Close the top of an electrical cabinet on a vehicle in a paint hall. Paint mist and drips must stay out for good; this side is never opened.

Datum: the cabinet's middle and the outer face of its front wall. Front and side walls are one bent sheet of mild steel, 2.3 mm thick, with 3 mm inside radius at the two front corners. The side walls' inner faces are at ±327.7 mm. At the rear, a door frame begins at 318.6 mm. The piece lies between them, level with the walls' upper edges.

An antenna, a radio receiver and a beacon stand on it, each below 250 g. Their M16 studs are 16 mm long, take a 5 mm nut, and belong at x = 280, -280 and -170 mm, all 247 mm from the front. Six a year.

Something that is never opened needs no gasket, so I weld it in all round. Mild steel S235 in 2.28 mm matches the bent walls, which keeps the seam easy to weld, and it carries three devices of under 250 g without ribs.

The sheet measures 655.4 x 316.4 mm and fills the space between the walls and the door frame. Its two front corners are cut off by 4 mm, because a square corner would foul the walls' 3 mm bend.

Three 16.3 mm holes take the studs. Sheet and nut use 7.3 mm of the 16 mm stud, so there is thread to spare. The weld doesn't close these holes: they leave 0.15 mm round each stud, where paint can creep in. Each device therefore stands on a rubber washer, 16 x 26 x 1 mm, which its nut draws tight against the sheet; that brings the stud's use to 8.3 mm. The three washers are bought, and go on with the devices after coating, so the program draws only the sheet. The piece is flat, and one laser cut makes outline and holes. It is powder-coated together with the cabinet, which also covers the seam.

The part in CadQuery (millimetres):

```python
"""Cabinet roof. The front wall's outer face is at y = 482, and y runs rearward; z = 0 is the roof's underside."""

import cadquery as cq

T2 = 2.28
T6 = 6.35
STUD_HOLE = 16.3  # sealed by a rubber washer, 16 x 26 x 1, under each device's foot
CABINET_HALF = 330
CABINET_FRONT = 482
CABINET_REAR = 807
ANTENNA = (280, 729)
RECEIVER = (-280, 729)  # of the radio emergency stop
BEACON = (-170, 729)

CABINET_INSIDE = CABINET_HALF - T2
ROOF_STUDS = [ANTENNA, RECEIVER, BEACON]
CABINET_PLAN = [
    (-CABINET_INSIDE, CABINET_REAR - T6),
    (-CABINET_INSIDE, CABINET_FRONT + T2 + 4),
    (4 - CABINET_INSIDE, CABINET_FRONT + T2),
    (CABINET_INSIDE - 4, CABINET_FRONT + T2),
    (CABINET_INSIDE, CABINET_FRONT + T2 + 4),
    (CABINET_INSIDE, CABINET_REAR - T6),
]

result = (
    cq.Workplane("XY")
    .polyline(CABINET_PLAN)
    .close()
    .pushPoints(ROOF_STUDS)
    .circle(STUD_HOLE / 2)
    .extrude(T2)
)
```
